Behind the camera on a mower's roof sits a sealed radio module with built-in antennas, and it needs a cover that radio waves pass. Sizes are y forward of the wheel axle and z above the ground. The roof falls from z 223 at y 12 to z 208 at y 57, and has two posts at x ±37, y 40, whose tops at z 220 take 3.9 mm screws from below. The module hangs from 2.9 mm screws at x ±20, y 40, with its flange against z 224 and its case, 33 mm wide and from y 28 to 52, up to z 232. The camera's hood leaves an opening that closes in by 1° at the front and both sides as it rises: taken at z 200 it is 98.8 mm wide and ends at y 57.4, and at the hood's top, z 234.5, it is 97.6 mm wide and ends at y 56.8. A tinted pane, 88 × 27.5 × 1.2 mm, is to lie flush in the top, from y 25.5 to 53. It stands in full sun and rain; 30,000 a year.

Sunlight and radio settle the material: ASA keeps its colour outdoors, and unlike metal it lets the antennas work. Moulding forms the cap with its bosses in one piece.

The top lies at z 236.5. It is 3.5 mm thick, because the pane's recess takes 1.2 mm and 2.3 mm must remain under it. That puts the inside at z 233, 1 mm above the module. The side walls are 2.5 mm.

Taken at z 200, the plan is 98 mm wide and ends at y 57, and its walls lean in by the same 1° as the hood's opening, which leaves 0.4 mm to the hood at the front and both sides. The rear slopes down to the roof, so twigs slide over it, and the top edge is rounded by 1 mm. The lower edge follows the roof with a 0.3 mm gap.

Two 8 mm bosses reach down to the roof's posts and two 6 mm ones to the module. All screws enter from below, so none shows.

The model, in CadQuery:

```python
"""Pod cap."""

import math
import cadquery as cq

SIDES = (-1, 1)


def twins(spots):
    """Each spot on the left and on the right."""
    return [(side * x, *rest) for x, *rest in spots for side in SIDES]


THIN = 2.5  # smaller mouldings
DRAFT = math.tan(math.radians(1))
PIN_DRAFT = math.tan(math.radians(0.6))  # bosses, ribs and bores
BOSS_D = 8
PILOT_D = 3.1
SMALL_BOSS_D = 6
SMALL_PILOT_D = 2.3
AXLE_Z = 101
STATIONS = (0, 58, 96, 116, 150, 200)
TOP_ROWS = [(-420, 219, 216, 208, 202, 189, 168), (-360, 232, 229, 220, 213, 198, 175), (-300, 240, 236, 229, 221, 203, 176), (-230, 245, 241, 235, 228, 205, 173),
            (-170, 246, 243, 237, 229, 205, 173), (-110, 243, 240, 234, 225, 202, 172), (-55, 237, 234, 228, 217, 197, 170), (0, 226, 223, 217, 206, 188, 163),
            (50, 211, 208, 202, 192, 177, 152), (100, 188, 186, 180, 171, 156, 134), (150, 157, 154, 149, 143, 132, 118), (200, 129, 127, 124, 121, 114, 106)]
ARCH_Y = 2
ARCH_R = 116
ARCH_X = 144
ARCH_BLEND = 14
GAP = 0.3
CAP = [(49, 57, 8), (49, 12, 11)]
CAP_TOP, CAP_ROUND, CAP_SIDE = 236.5, 1, [(70, 190), (70, 250), (34, 250), (11, 224), (11, 190)]
CAP_PLATE, CAP_PLATE_T = [(44, 53, 5), (44, 25.5, 6)], 1.2
CAP_SCREWS = twins([(37, 40, 220)])
MODEM_SCREWS = twins([(20, 40, 224)])


def outline(half, inset=0):
    """A symmetric rounded outline from its two right corners (x, y, radius), moved in by inset."""
    (x, back, back_r), (_, front, front_r) = half
    x, back, front = x - inset, back - inset, front + inset
    return (
        cq.Sketch()
        .polygon([(x, back), (-x, back), (-x, front), (x, front), (x, back)])
        .vertices(">Y")
        .fillet(back_r - inset)
        .reset()
        .vertices("<Y")
        .fillet(front_r - inset)
        .reset()
    )


def drafted(half, root, tip, inset=0):
    """An extrusion that narrows from root to tip."""
    height = tip - root
    narrow = outline(half, inset + DRAFT * height).moved(cq.Location((0, 0, height)))
    return cq.Workplane("XY", origin=(0, 0, root)).placeSketch(outline(half, inset), narrow).loft(ruled=True)


def rod(x, y, *levels):
    """A round through levels (height, diameter)."""
    profile = [(0, levels[0][0]), *[(d / 2, z) for z, d in levels], (0, levels[-1][0])]
    return cq.Workplane("XZ", origin=(x, y, 0)).polyline(profile).close().revolve(360, (0, 0, 0), (0, 1, 0))


def boss(x, y, tip, root, d=BOSS_D):
    """A round that has d at its tip and grows toward its root."""
    return rod(x, y, (tip, d), (root, d + 2 * PIN_DRAFT * (root - tip)))


def pilot(x, y, mouth, end, d=PILOT_D):
    """A cored hole with a lead-in, d at its mouth."""
    return rod(x, y, (mouth - 0.2, d + 1.2), (mouth + 0.4, d), (end, d - 2 * PIN_DRAFT * (end - mouth)))


def faired(knots, values, at):
    """The value at a place on a fair curve through the given ones."""
    k = min(max(sum(knot <= at for knot in knots) - 1, 0), len(knots) - 2)
    rates = [(b - a) / (v - u) for a, b, u, v in zip(values, values[1:], knots, knots[1:])]
    steps = [v - u for u, v in zip(knots, knots[1:])]
    slopes = [rates[0], *((p * h + q * g) / (g + h) for p, q, g, h in zip(rates, rates[1:], steps, steps[1:])), rates[-1]]
    t, h = (at - knots[k]) / steps[k], steps[k]
    return (1 + 2 * t) * (1 - t) ** 2 * values[k] + t * (1 - t) ** 2 * h * slopes[k] + t * t * (3 - 2 * t) * values[k + 1] + t * t * (t - 1) * h * slopes[k + 1]


def top_line(x):
    across = [-s for s in STATIONS[:0:-1]] + list(STATIONS)
    return [faired(across, row[:1:-1] + row[1:], x) for row in TOP_ROWS]


def top_z(x, y):
    """Height of the skin: the fair roof and shoulders, and the wheel arch blended into them."""
    body = faired([row[0] for row in TOP_ROWS], top_line(abs(x)), y)
    radius = ARCH_R - max(ARCH_X - abs(x), 0) ** 2 / 60
    flank = 0.88 * radius  # where the arch runs out along its tangent
    arch = AXLE_Z + (math.sqrt(radius ** 2 - min(abs(y - ARCH_Y), flank) ** 2) - 1.85 * max(abs(y - ARCH_Y) - flank, 0) if radius > 0 else -ARCH_R)
    return max(body, arch) + max(ARCH_BLEND - abs(body - arch), 0) ** 2 / (4 * ARCH_BLEND)


def top():
    """All that lies under the skin: a loft through side profiles."""
    ys = [-420, -380, -340, -300, -260, -220, -185, -155, -130, -112, -98, -85, -70, -50, -26, 0, 26, 50, 68, 82, 93, 103, 113, 125, 140, 160, 180, 200]
    sections = []
    for x in range(-200, 201, 10):
        section = (
            cq.Workplane("YZ", origin=(x, 0, 0))
            .spline([(y, top_z(x, y)) for y in ys], parameters=ys)
            .lineTo(ys[-1], 80)
            .lineTo(ys[0], 80)
            .close()
        )
        sections.append(section.val())
    return cq.Workplane(obj=cq.Solid.makeLoft(sections))


def cap_body(depth=0):
    side = cq.Workplane("YZ").polyline(CAP_SIDE).close()
    if depth:
        side = side.offset2D(-depth)
    return drafted(CAP, 200 - depth, CAP_TOP - 1.4 * depth, depth).intersect(side.extrude(60, both=True))


cap = cap_body().faces(">Z").edges().fillet(CAP_ROUND)
plate = (
    cq.Workplane("XY", origin=(0, 0, CAP_TOP - CAP_PLATE_T))
    .placeSketch(outline(CAP_PLATE, -0.3))
    .extrude(240 - CAP_TOP + CAP_PLATE_T)
)
cap = cap.cut(cap_body(THIN)).cut(plate)
cap = cap.cut(top().translate((0, 0, GAP)))

for x, y, seat in CAP_SCREWS:
    cap = cap.union(boss(x, y, seat, CAP_TOP - 2))
    cap = cap.cut(pilot(x, y, seat, CAP_TOP - 3))
for x, y, seat in MODEM_SCREWS:
    cap = cap.union(boss(x, y, seat, CAP_TOP - 2, SMALL_BOSS_D))
    cap = cap.cut(pilot(x, y, seat, CAP_TOP - 3, SMALL_PILOT_D))

result = cap
```
